- What it does: a glowing band round a robot's body, which shows its state from all sides and keeps cleaning liquid off the deck inside. Datum: the robot's axis and the deck's top.
- Deck: radius 221, 5 thick. A lidar looks out just below it, so nothing may hang lower than its underside.
- LED strip on the deck: outer radius 213, 12 high, shining outward.
- Supports: M3 standoffs 30 high, at radius 196, 20 to each side of the front, rear, left and right.
- Four presence sensors of 18 g stand on this part, over those standoffs.
- Dome above: its rim is 23 up, inside radius 222. Liquid runs off it.
- Fan and other units inside reach radius 178; the part is lowered over them.
- The drum below has a radius of 225.
- The dome shades it from the lamps. 400 a year.

A band 450 mm across that must spread light and survive knocks is a job for opal polycarbonate. At 400 a year I thermoform and rout it; an injection tool this wide would cost far more. As drawn down, the wall is 2.5 mm.

The outside starts at radius 225, in line with the drum, and laps the deck's edge by 2 mm, so drips fall clear and the lidar's view stays free. About 9 mm lies between LED strip and wall, which helps blend the single lights.

Above the shoulder the wall steps in to a neck of 218.5 mm radius. It rises 9.5 mm inside the dome's rim, so liquid from the dome lands outside it. A gap of about 2 mm between them lets air out.

A flat flange tops the neck and rests on the standoffs, with eight 3.4 mm holes. Its bore of 186 mm radius passes over the fan. The walls have 3 degrees of draft, to leave the tool.

CAD program (OpenSCAD, mm):

```openscad
// Light ring. Its axis is the robot's; z = 0 is the floor, and the deck's top lies at z = 277.

$fn = 96;

PLATE = 5;
WALL = 2.5;  // thermoformed covers, as drawn down
CLEAR_3 = 3.4;  // clearance hole, ISO 273 medium
SIDES = [-1, 1];  // left, right
BASE_R = 225;
SLOT_TOP = 272;
RING_Z = SLOT_TOP + PLATE;
RING_DRAFT = 3;
RING_ROUND = 5;
RING_LAP = 2;
RING_SHOULDER_Z = 295;
RING_NECK = [218.5, 301];
RING_BORE_R = 186;
RING_POST_H = 30;
RING_FLANGE_TOP = RING_Z + RING_POST_H + WALL;
RADAR_HOLES = 40;
LOW_RADAR_R = 196;
LOW_RADAR_BEARINGS = [90, 180, 270, 0];  // the four presence sensors look through the dome, and see the floor from 140 beside the base

RING_RIM_Z = RING_Z - RING_LAP;
eps = 0.1;

// The outer profile, solid to the axis and carried on below the rim.
module ring_profile() {
    past = 2 * RING_ROUND;
    offset(r = -WALL, $fn = 32) offset(delta = WALL)
        offset(r = RING_ROUND, $fn = 32) offset(delta = -RING_ROUND)
            polygon([
                [0, RING_RIM_Z - past],
                [BASE_R + past * tan(RING_DRAFT), RING_RIM_Z - past],
                [BASE_R - (RING_SHOULDER_Z - RING_RIM_Z) * tan(RING_DRAFT), RING_SHOULDER_Z],
                RING_NECK,
                [RING_NECK[0] - (RING_FLANGE_TOP - RING_NECK[1]) * tan(RING_DRAFT), RING_FLANGE_TOP],
                [0, RING_FLANGE_TOP]
            ]);
}

// The wall between the rim and the bore.
module ring_section() {
    intersection() {
        difference() {
            ring_profile();
            offset(delta = -WALL) ring_profile();
        }
        translate([RING_BORE_R, RING_RIM_Z]) square([BASE_R, RING_FLANGE_TOP]);
    }
}

// The low presence sensors share the light ring's screws.
module ring_holes() {
    for (b = LOW_RADAR_BEARINGS, s = SIDES)
        rotate(b)
            translate([s * RADAR_HOLES / 2, -LOW_RADAR_R, RING_Z])
                cylinder(d = CLEAR_3, h = RING_FLANGE_TOP - RING_Z + eps);
}

difference() {
    rotate_extrude($fn = 240) ring_section();
    ring_holes();
}
```
